What it does: holds one end of a fixed ceramic shaft in a small water pump, quietly and without letting it turn. A magnet rotor spins on the shaft at 3,000 rpm.

- Datum: the floor of the blind pocket that takes it.
- The pocket is 7 mm deep. Its bore is 5.8 mm near the mouth and about 5.7 mm at the floor. Nothing may stand out of it, because a thrust washer lies on its rim.
- The shaft is 3 mm thick. Its end has a 0.3 mm chamfer and stands 2 mm from the pocket's floor.
- The owner opens the pump for cleaning and refits one bushing over the shaft without seeing it.
- Under water all its life, up to 30 °C.
- Two in each pump, 300,000 a year.

Rubber grips the shaft, damps its hum and forgives a small misalignment, so this is EPDM, pressed and cured in a two-part mould.

It is 6 mm across in the 5.8 mm pocket, and its bore is 2.8 mm on the 3 mm shaft. Squeezed from both sides, the rubber can only grow lengthwise. I therefore make it 6 mm long in a 7 mm pocket, and the rim stays free for the washer.

A closed floor 1.5 mm thick lies behind the shaft's end, with 0.5 mm to spare. The mouth is a funnel that opens to 5.2 mm over 1.2 mm of depth. It still catches the shaft when the two are 1.1 mm out of line. That leaves 2.5 mm of straight grip behind the shaft's chamfer. The outer edge at the floor is rounded to 0.6 mm, to start it into the pocket.

CAD program (CadQuery, mm):

```python
"""Bushing. Its mouth is a funnel, which finds the shaft when the pump chamber goes back on."""

import cadquery as cq

SHAFT_R = 1.5
BUSH_R = 3
BUSH_H = 6
BUSH_FLOOR = 1.5
BUSH_GRIP = 0.1
FUNNEL = 1.2


bore = SHAFT_R - BUSH_GRIP
bushing = (
    cq.Workplane("XY")
    .circle(BUSH_R)
    .extrude(BUSH_H)
    .faces("<Z")
    .edges()
    .fillet(0.6)
    .faces(">Z")
    .workplane()
    .hole(2 * bore, BUSH_H - BUSH_FLOOR)
    .faces(">Z")
    .edges(cq.selectors.RadiusNthSelector(0))
    .chamfer(FUNNEL)
)

result = bushing
```
